This bracket hinges a spray boom to a drone's leg, a 16 mm tube that leans 12 degrees. The datum is the leg's axis at the height of a joint sleeve, z up the leg and x outwards. The sleeve reaches from z = -20 to 20 and 11 mm outwards, where its drafted ends have drawn in to z = -19.7 and 19.7; it has 0.15 mm of play along the leg. The leg has a 2.5 mm cross hole at z = -31. The boom turns on a 6 mm shoulder screw at x = 19, z = -4; its root is 16 mm high and, with friction washers, 12.8 mm wide. A 10 mm sleeve, 6 mm long, must slide along the screw to press on one washer. The boom weighs 0.22 kg, reaches 452 mm and folds up 102 degrees. It must rest level here, also in landings at three times its weight. 300 a year, in spray.

The joint sleeve occupies the leg at the hinge's height, so I clamp below it and let the fork rise beside it. The clamp is 20 mm high from z = -41 to -21, and the fork starts 12 mm out; both faces clear the sleeve by 1 mm. The 3.1 mm fillet where they meet comes closer: the sleeve's corner lies 2.1 mm across and 1.8 mm down from the fillet's centre, 2.8 mm in all, which leaves 0.3 mm. The sleeve's play takes 0.1 mm of that, and the other 0.2 mm is enough between two parts clamped to the same leg. The shape suits milled 6061.

A 2 mm slit and an M4 screw close the 16.1 mm bore on the leg. A 2.5 mm pin through bracket and leg stops the clamp from turning or slipping.

The fork's slot is 13.2 mm wide, 0.4 mm more than the boom with its washers. One cheek has a 10.1 mm hole in which the pressing sleeve slides, and the other holds the screw in 6.02 mm.

The level boom rests on the outer edge of the slot's floor, 11 mm beyond the hinge. Taking all its mass at the tip, three times its weight is 2.9 N m, or about 265 N on that edge.

The model, in build123d:

```python
"""Boom bracket. About the leg's axis, z = 0 at the middle of the joint sleeve."""

import math
from build123d import *

CLEAR = {2.5: 2.9, 3: 3.4, 4: 4.5, 5: 5.5, 6: 6.6}
PIN_EYE = 6.02
LEAD_IN = 0.4
LEAN = 12
LEG_D = 16
BOOM_PIN, BRACKET_Z, BRACKET_W, BRACKET_EAR, BRACKET_FORK = 19, (-41, -21), 22, -22, 12
BOOM_ROOT = 16
TONGUE_W = 12
CLOCK_D = 2.5
NYLON_T = 1.6
NYLON_SUNK = 1.2
BOOM_SLEEVE = (10, 6.1, 6)
NYLON_FACE = TONGUE_W / 2 - NYLON_SUNK + NYLON_T
BOOM_GAP = (-NYLON_FACE - 0.4, NYLON_FACE)
UP = (Align.CENTER, Align.CENTER, Align.MIN)
Y = Vector(0, 1, 0)
Z = Vector(0, 0, 1)


def sin(degrees):
    return math.sin(math.radians(degrees))


def cos(degrees):
    return math.cos(math.radians(degrees))


def swung(point, degrees):
    x, y = point
    return x * cos(degrees) - y * sin(degrees), x * sin(degrees) + y * cos(degrees)


def aimed(point, way):
    return Plane(origin=point, z_dir=way).location


def rod(point, way, d, length, mode=Mode.ADD):
    with Locations(aimed(point, way)):
        Cylinder(d / 2, length, align=UP, mode=mode)


def bore(point, way, d, depth):
    rod(point, way, d, depth, Mode.SUBTRACT)


def lead_in(point, way, d, size=LEAD_IN):
    """The chamfer at a bore's mouth."""
    with Locations(aimed(point, way)):
        Cone(d / 2 + size, d / 2, size, align=UP, mode=Mode.SUBTRACT)


def block(x, y, z, mode=Mode.ADD):
    with Locations((sum(x) / 2, sum(y) / 2, sum(z) / 2)):
        Box(x[1] - x[0], y[1] - y[0], z[1] - z[0], mode=mode)


def blend(sketch, point, r):
    fillet(sketch.vertices().sort_by_distance((*point, 0))[0], r)


def outline(corners):
    """A polygon; a third number rounds that corner."""
    with BuildSketch() as sketch:
        Polygon(*[c[:2] for c in corners], align=None)
        for c in corners:
            if len(c) > 2:
                blend(sketch, c[:2], c[2])
    return sketch.sketch


def holes(points, d):
    with Locations(*points):
        Circle(d / 2, mode=Mode.SUBTRACT)


BRACKET_PIN = (BOOM_PIN, -BOOM_PIN * sin(LEAN) / cos(LEAN))
BRACKET_EDGE = tuple(p + q for p, q in zip(BRACKET_PIN, swung((11, -BOOM_ROOT / 2), -LEAN)))  # the boom rests here
BRACKET_SCREW = (-15, sum(BRACKET_Z) / 2)

(low, high), (px, pz), (ex, ez), half = BRACKET_Z, BRACKET_PIN, BRACKET_EDGE, BRACKET_W / 2
with BuildPart() as bracket:
    with BuildSketch(Plane.XZ):
        add(outline([(BRACKET_EAR, low + 3, 4), (-half, low), (half + 1, low, 4), (ex, ez - 6, 6), (ex, pz + 7.5, 7.4), (BRACKET_FORK, pz + 7.5, 6),
                     (BRACKET_FORK, high, 3.1), (-half, high), (BRACKET_EAR, high - 3, 4)]))
        holes([BRACKET_PIN], PIN_EYE)
        holes([BRACKET_SCREW], 4)
        holes([(0, BRACKET_SCREW[1])], CLOCK_D)
    extrude(amount=half, both=True)
    block((0, 40), BOOM_GAP, (ez, 10), Mode.SUBTRACT)
    bore((px, 0, pz), -Y, BOOM_SLEEVE[0] + 0.1, half)
    lead_in((px, -half, pz), Y, BOOM_SLEEVE[0] + 0.1)
    bore((0, 0, low), Z, LEG_D + 0.1, high - low)
    block((BRACKET_EAR - 1, 0), (-1, 1), (low, high), Mode.SUBTRACT)
    bore((BRACKET_SCREW[0], 0, BRACKET_SCREW[1]), -Y, CLEAR[4], half)

result = bracket.part
```
